On top of a tin robot's head sits a flat-topped cap, and the toy should hold a memo card there. Design the antenna that does it.

- Cap: 16 mm wide, 0.25 mm sheet. There is one 1.3 mm hole in each side wall, 8.0 mm below the top and 4.6 mm ahead of the cap's middle.
- Inside, the front wall's inner face is 4.6 mm ahead of the holes at their height. It leans back by 5° toward the top, and meets the side walls in corners of 3 mm radius. The cap can be reached from below while the front half of the head is still open.
- Card: 0.2 to 0.4 mm thick, standing upright and facing forward.
- It must not fold flat or pull out when a child plays with it, and no sharp end may be exposed.
- Height above the cap: 25 mm at most.
- Yearly number: 30,000.

One piece of wire can be card clip, legs and fastening at once. I use 0.8 mm stainless 304, which is springy and needs no coating.

The middle is a coil of five turns, 11.4 mm across, at 0.9 mm pitch. That leaves 0.1 mm between turns, so a card has to spread them and is gripped. The coil's axis runs fore and aft, so the card faces forward.

The legs run out along the cap's top, down 0.6 mm clear of its sides, and in through the two holes. Inside, each end is bent toward the front wall, one 5.2 mm long and sloping down, the other 4.9 mm long and sloping up. Both are longer than the 4.6 mm to the wall. If the antenna is pushed forward or back, one of them swings toward level and jams against the wall, so it can't fold flat. The bends also stop the legs from pulling out, and both wire ends are hidden in the cap.

The part in CadQuery (millimetres):

```python
"""Antenna. x runs across, y from the cap's middle (front is -y), z up from the floor under the robot; the cap's top is at CAP_Z."""

from math import cos, pi, radians, sin
import cadquery as cq

CAP_Z = 108.2
ANTENNA_HOLE_Y = -4.6
ANTENNA_HOLE_Z = 100.2
ANTENNA_WIRE, COIL_D, COIL_TURNS, COIL_PITCH = 0.8, 11.4, 5, 0.9
COIL_Y, ANTENNA_BEND_R, ANTENNA_LEG_X, ANTENNA_HOOK_X = -2.2, 1.2, 9, 6
ANTENNA_TAILS = [(215, 5.2), (140, 4.9)]  # way and length: clinched against the cap's front wall, the rear leg's downward and the front leg's upward


def at_angle(radius, angle, centre=(0, 0)):
    return (centre[0] + radius * cos(radians(angle)), centre[1] + radius * sin(radians(angle)))


def antenna_legs(clinched=True):
    """The corners of both legs, each from the coil through a hole of the cap to its tail, which is straight until it is clinched."""
    z, hole, legs = CAP_Z + ANTENNA_WIRE / 2, (ANTENNA_HOLE_Y, ANTENNA_HOLE_Z), []
    for way, y, (angle, length) in zip((-1, 1), (COIL_Y, COIL_Y - COIL_TURNS * COIL_PITCH), ANTENNA_TAILS):
        if clinched:
            tail = [(way * ANTENNA_HOOK_X, *hole), (way * ANTENNA_HOOK_X, *at_angle(length, angle, hole))]
        else:
            tail = [(way * (ANTENNA_HOOK_X - length + (2 - pi / 2) * ANTENNA_BEND_R), *hole)]
        legs.append([(0, y, z), (way * ANTENNA_LEG_X, y, z), (way * ANTENNA_LEG_X, *hole), *tail])
    return legs


clinched = True

radius, legs = (COIL_D - ANTENNA_WIRE) / 2, antenna_legs(clinched)
coil = cq.Wire.makeHelix(COIL_PITCH, COIL_PITCH / 2, radius)
start = cq.Plane(
    origin=cq.Vector(*legs[0][0]) + cq.Vector(0, 0, radius), xDir=(0, 0, -1), normal=(0, -1, 0)
).location
paths = [
    coil.moved(start * cq.Location((0, 0, k * COIL_PITCH / 2), (0, 0, 1), 180 * k))
    for k in range(2 * COIL_TURNS)
]
for leg in legs:
    paths.append(cq.Wire.makePolygon(leg).fillet(ANTENNA_BEND_R))

antenna = cq.Workplane()
for k, path in enumerate(paths):
    wire = (
        cq.Workplane(cq.Plane(origin=path.startPoint(), normal=(1, 0, 0)))
        .circle(ANTENNA_WIRE / 2)
        .sweep(cq.Workplane(obj=path), isFrenet=k < 2 * COIL_TURNS, combine=False)
    )
    antenna = antenna.union(wire)

result = antenna
```
